Each end of a servo motor's twelve stator teeth needs a piece that keeps the coil off the iron and stops its turns from sliding inward or outward. From the motor's axis, the tooth runs from 33.8 to 49 mm and is 9 mm wide, with a 2.5 mm hole at 52.5 mm on its centre line; its shoe reaches in to the bore at 32 mm, inside which the rotor turns, and the housing begins at 55 mm; paper liners 0.25 mm thick stand 3 mm above the stack on both sides of it. The coil builds up to 6.6 mm thick at its outer end, copper must stay 3 mm from iron, a lane of about 3 mm must stay open for the winding needle along the middle of each slot, and the winding may reach 150 °C, where its thermistors trip. The yearly need is 96,000.

PBT with 30% glass holds its shape at winding temperature and insulates, and 96,000 a year pays for an injection mould. The tool parts at the flat face that lies on the stack.

A saddle lifts the wire 4.5 mm off the iron. Its upper edges are rounded by 1.25 mm, so that the wire doesn't bend over a sharp corner. It is hollow from below, which leaves walls of about 1.5 mm in place of a thick lump that would sink. Two cheeks, 1.4 mm thick and 11 mm high, hold the coil, whose top reaches 4.5 + 6.6 = 11.1 mm. The inner cheek is 14 mm wide and the outer 23 mm, so neighbours leave a lane of about 3.2 mm. A foot carries a 2.4 mm peg, 2 mm long, that places the piece until the wire holds it.

CAD program (CadQuery, mm):

```python
"""Tooth insulator. Sits on one end of the tooth that lies along X. The liners stand up on both sides of its saddle, and its cheeks stand behind them."""

import cadquery as cq

TOOTH_W = 9
SHOE_BACK = 33.8
SLOT_BACK = 49
PEG_R, PEG_HOLE, PEG_PLAY, PEG_L, FOOT_W = 52.5, 2.5, 0.1, 2, 4  # the holes take the stacking pins, then the insulators' pegs
LINER_T = 0.25
LINER_PROUD = 3
PAPER_PLAY = 0.05
SADDLE_R, SADDLE_WALL, CHEEK_T, CHEEK_H, INNER_CHEEK_W, OUTER_CHEEK_W = 1.5, 1.5, 1.4, 11, 14, 23
SADDLE_H = LINER_PROUD + SADDLE_R


def saddle_hollow():
    plan = cq.Sketch().rect(SLOT_BACK - SHOE_BACK, TOOTH_W - 2 * SADDLE_WALL).vertices().fillet(1)
    return (
        cq.Workplane("XY")
        .placeSketch(plan)
        .extrude(SADDLE_H - SADDLE_WALL, taper=2)
        .faces(">Z")
        .edges()
        .fillet(0.5)
        .translate(((SHOE_BACK + SLOT_BACK) / 2, 0, 0))
    )


insulator = (
    cq.Workplane("XY")
    .center((SHOE_BACK + SLOT_BACK) / 2, 0)
    .rect(SLOT_BACK - SHOE_BACK + CHEEK_T, TOOTH_W - 2 * PAPER_PLAY)
    .extrude(SADDLE_H, taper=1)
    .faces(">Z")
    .edges("|X")
    .fillet(SADDLE_R - LINER_T)
)

for x, width in ((SHOE_BACK - PAPER_PLAY - CHEEK_T / 2, INNER_CHEEK_W), (SLOT_BACK + PAPER_PLAY + CHEEK_T / 2, OUTER_CHEEK_W)):
    cheek = cq.Workplane("XY").center(x, 0).rect(CHEEK_T, width).extrude(CHEEK_H, taper=0.7)
    insulator = insulator.union(cheek)

insulator = insulator.cut(saddle_hollow())

foot_start = SLOT_BACK + CHEEK_T / 2
foot = (
    cq.Workplane("XY")
    .box(PEG_R + FOOT_W / 2 - foot_start, FOOT_W, SADDLE_WALL, centered=(False, True, False))
    .edges("|Z and >X")
    .fillet(1)
    .translate((foot_start, 0, 0))
)

peg = (
    cq.Workplane("XY")
    .center(PEG_R, 0)
    .circle((PEG_HOLE - PEG_PLAY) / 2)
    .extrude(-PEG_L)
    .faces("<Z")
    .edges()
    .chamfer(0.3)
)

result = insulator.union(foot).union(peg)
```
